The lower end of a hollow spindle needs a housing that connects its 3 mm bore to a vacuum line, encloses a speed disc and holds its sensor. Users replace the shaft seal from below.

Datum: the bearing cap's lower face and the spindle axis; sizes run downward.
- Cap: a 43.97 spigot, 2 deep; M4 threads on a 58 circle at 45° to the sides.
- Disc: 42 across, from 8 to 9. Nut below it: 15 over corners, down to 15.8.
- Shaft: 6 journal, ground from 18.5 to 24.5, ends at 26. Lip seal: 6 × 16 × 5.
- Optical fork: 6.2 wide, from 2.5 to 14.5, enters from the rear and reaches in to 16.5 from the axis; its flange seats 25 from the axis, with an M3 screw at 19.
- Line: a G1/8 fitting, thread 6 long, on the right. The line ends at 35 and must fall toward its end.

Up to 85 kPa below atmosphere; photoresist and isopropanol may be sucked in and must drain. 120 a year.

The work is bores on one axis and two side faces, so it is milled from 6061 bar, 50 mm square and 41 high. The square gives the sensor its flat seat 25 mm from the axis and room for the screws in the corners.

From the top, a 44 mm chamber, 15 deep, fits the cap's spigot and takes the disc. A 24 mm recess clears the nut. The seal's 16 mm bore ends on a ledge, against which the air presses the seal: at 85 kPa, about 15 N.

Below the ledge is an 8 mm sump. The port's 4 mm bore enters it 29 mm down, and its lowest line is 1 mm below the sump's floor, so liquid runs out. From there the line can fall 6 mm.

A 7 mm window lets the fork in. Four 4.5 mm holes run right through, so the block comes off downward with its seal, once the fork is out.

CAD program (OpenSCAD, mm):

```openscad
// Vacuum block. Houses speed disc and lip seal. Air and what is sucked in with it leave by a G1/8 port, which drains the sump under the shaft
// The block stands on z = 0, with z up on the spindle axis, +x to the right and +y to the rear; the cap's lower face, the brief's datum, is at z = 41.
// Only the heights in capitals that end in _Z count from the bench.

$fn = 96;
eps = 0.01;

G18 = 9.73;  // ISO 228 G1/8
PITCH = [[3, 0.5], [G18, 0.907]];
TAP_DRILL = [[3, 2.5], [G18, 8.8]];
CLEAR_4 = 4.5;
DRILL_POINT = 0.3;  // height of a 118 degree point, in diameters
LEAD_IN = 0.5;
FOOT_H = 15;
SHEET = 1.5;
CHASSIS_T = 2;
FLOOR_Z = FOOT_H + CHASSIS_T;
SEAL_D = 16;
SEAL_W = 5;
BODY_L = 50;
BOLT_CIRCLE = 58;
CAP_T = 10;
BLOCK_W = 50;
BLOCK_H = 41;
BLOCK_R = 4;
CHAMBER_D = 44;
CHAMBER_DEPTH = 15;
NUT_ROOM_D = 24;
NUT_ROOM_DEPTH = 3;
PORT_H = 12;
PORT_THREAD = 8;
PORT_BORE = 4;
SUMP_D = 8;
SUMP_H = 11;
DISC_T = 1;
DISC_HUB = 15;
FORK_EAR = 10.5;
FORK_WINDOW = 7;
FORK_THREAD = 7;
PILLAR_L = 138.5;
LOWER_BEARING_DROP = 4;
BRACE_Z = FLOOR_Z + PILLAR_L;
PLATE_Z = BRACE_Z + SHEET;
BODY_Z = PLATE_Z - BODY_L;
LOWER_BEARING_Z = BODY_Z - LOWER_BEARING_DROP;
DISC_Z = LOWER_BEARING_Z - DISC_HUB;
BLOCK_Z = BODY_Z - CAP_T - BLOCK_H;

floor_z = BLOCK_H - CHAMBER_DEPTH;
seal_z = floor_z - NUT_ROOM_DEPTH;
fork_z = DISC_Z + DISC_T / 2 - BLOCK_Z;

function drill_depth(d, thread_depth) = thread_depth + round(3 * lookup(d, PITCH));

// Holes go down from the origin along -z.
module drilled_hole(d, depth) {
    rotate_extrude()
        polygon([[0, eps], [0, -depth - DRILL_POINT * d], [d / 2, -depth], [d / 2, eps]]);
}

module tapped_hole(d, depth) {
    drilled_hole(lookup(d, TAP_DRILL), drill_depth(d, depth));
    translate([0, 0, -depth])
        cylinder(d = d, h = depth + eps);
}

// Revolves an outline of [diameter, height] about z.
module turned(outline) {
    rotate_extrude()
        polygon([for (p = outline) [p[0] / 2, p[1]]]);
}

difference() {
    linear_extrude(BLOCK_H)
        offset(r = BLOCK_R)
            square(BLOCK_W - 2 * BLOCK_R, center = true);

    // Chamber, nut room, seal seat and sump
    turned([
        [0, BLOCK_H + eps],
        [CHAMBER_D + 2 * LEAD_IN, BLOCK_H + eps],
        [CHAMBER_D + 2 * LEAD_IN, BLOCK_H],
        [CHAMBER_D, BLOCK_H - LEAD_IN],
        [CHAMBER_D, floor_z],
        [NUT_ROOM_D, floor_z],
        [NUT_ROOM_D, seal_z],
        [SEAL_D + 2 * LEAD_IN, seal_z],
        [SEAL_D, seal_z - LEAD_IN],
        [SEAL_D, seal_z - SEAL_W],
        [SUMP_D, seal_z - SEAL_W],
        [SUMP_D, SUMP_H],
        [0, SUMP_H]
    ]);

    // Bolt holes
    for (a = [45 : 90 : 315])
        rotate([0, 0, a])
            translate([BOLT_CIRCLE / 2, 0, -eps])
                cylinder(d = CLEAR_4, h = BLOCK_H + 2 * eps);

    // Port
    translate([BLOCK_W / 2, 0, PORT_H])
        rotate([0, 90, 0]) {
            tapped_hole(G18, PORT_THREAD);
            drilled_hole(PORT_BORE, BLOCK_W / 2);
        }

    // Fork window
    translate([-FORK_WINDOW / 2, CHAMBER_D - BLOCK_W / 2, floor_z])
        cube([FORK_WINDOW, BLOCK_W - CHAMBER_D + eps, CHAMBER_DEPTH + eps]);

    // Fork screw
    translate([0, BLOCK_W / 2, fork_z - FORK_EAR])
        rotate([-90, 0, 0])
            tapped_hole(3, FORK_THREAD);
}
```
